Two swivelling shoes back the tube in a hand bender, and this bar joins them to the tool's nose. Datum: the clamp screw's axis and the recess floor that the bar lies on.

- Shoe pins: 10.03 mm, pressed in 104 mm either side of the screw.
- Shoes: stand on the bar, 6 mm above the floor. Tube axis 21.5 mm above the floor.
- Load on each pin at the tube's height: 1.5 kN forward and 1.5 kN outward.
- Recess: 50 mm along the bar. Its front wall, 11.85 mm from the screw's axis, takes the forward load; its rear wall stands 13 mm from the axis.
- Clamp: M8 wing screw from below, reaching 6 mm above the floor.
- Overall length up to 270 mm.
- Comes off by hand; damp sites. Make 4,000 a year.

Everything about this bar is flat, so it is laser cut from 6 mm plate, and only the three holes are machined. The plate is 42CrMo4 sold tempered to about 30 HRC: it needs no hardening afterwards, stays flat and can still be tapped.

The strength is needed. At the tapped hole the forward load gives 1,500 × 91.5/530 = 260 MPa, and the outward load, acting 18.5 mm above the bar's middle, adds up to 300 MPa. Plain structural steel would stay bent; this plate yields at about 750 MPa.

A width of 23.5 mm nearly fills the recess and leaves 0.1 mm at the front wall. The bar is 244 mm long, which leaves 13 mm of metal beyond each pin hole. Those holes are reamed to 10 mm, 0.03 mm under the pins. The ends are rounded for the hand, and the surface is blackened.

CAD program (CadQuery, mm):

```python
"""Crossbar."""

import cadquery as cq

SPAN = 208
BAR_LENGTH = 244
BAR_WIDTH = 23.5
BAR_THICK = 6
BAR_END_R = 18
BAR_CORNER_R = 2
JOURNAL_HOLE = 10
WING_D = 8

bar = (
    cq.Workplane("XY")
    .slot2D(BAR_LENGTH, 2 * BAR_END_R)
    .extrude(BAR_THICK)
    .intersect(
        cq.Workplane("XY").box(
            BAR_LENGTH + 2, BAR_WIDTH, BAR_THICK, centered=(True, True, False)
        )
    )
    .edges("|Z")
    .fillet(BAR_CORNER_R)
)

bar = (
    bar.faces(">Z")
    .workplane(origin=(0, 0, 0))
    .hole(WING_D)
    .faces(">Z")
    .workplane(origin=(0, 0, 0))
    .rarray(SPAN, 1, 2, 1)
    .hole(JOURNAL_HOLE)
)

result = bar
```
